- Two of these sit under a drone's battery and stop it sliding when the strap is tight.
- The battery is 74 mm long, 17 mm deep and 24 mm high, weighs 75 g, and lies across a flat plate.
- Strap slots in the plate leave 15 mm of clear surface between them, fore and aft.
- A radio receiver under one end of the battery stands 5 mm above the plate and must not be touched.
- Load: 3.7 N on the pair in a 5 g pull-out, plus the strap's pull.
- Batteries are changed many times a day, by customers.
- 200 a year.

The receiver sets the thickness: 6 mm lifts the battery 1 mm clear of it before the strap is tightened. Taking 25 N in the strap, its two sides press the pair with 50 N, which with the battery's 3.7 N makes 0.34 MPa. Rubber of 60 Shore A, at about 4.7 MPa for a block of this shape, gives way by 0.4 mm and leaves about 0.6 mm. At 40 Shore A about 0.9 mm would go, so the sheet must be 60 Shore A. Self-adhesive rubber sheet gives the grip and the height in one piece, and needs no holes in the plate.

Each patch is 8 x 10.5 mm. The 10.5 mm side runs fore and aft and leaves over 2 mm to each strap slot. Two patches have about 157 mm² between them, so 3.7 N presses with only 0.02 MPa; the strap does most of the squeezing.

The corners have a 2.5 mm radius, which gives a thumb or a sliding battery no sharp corner to peel. One outline without holes is a quick laser cut, and a change of size costs no tool.

The part in CadQuery (millimetres):

```python
"""Grip patch."""

import cadquery as cq

PATCH = (8, 10.5)
PATCH_R = 2.5
PATCH_T = 6  # lifts the pack's right end over the receiver and its leads

result = (
    cq.Workplane("XY")
    .box(*PATCH, PATCH_T, centered=(True, True, False))
    .edges("|Z")
    .fillet(PATCH_R)
)
```
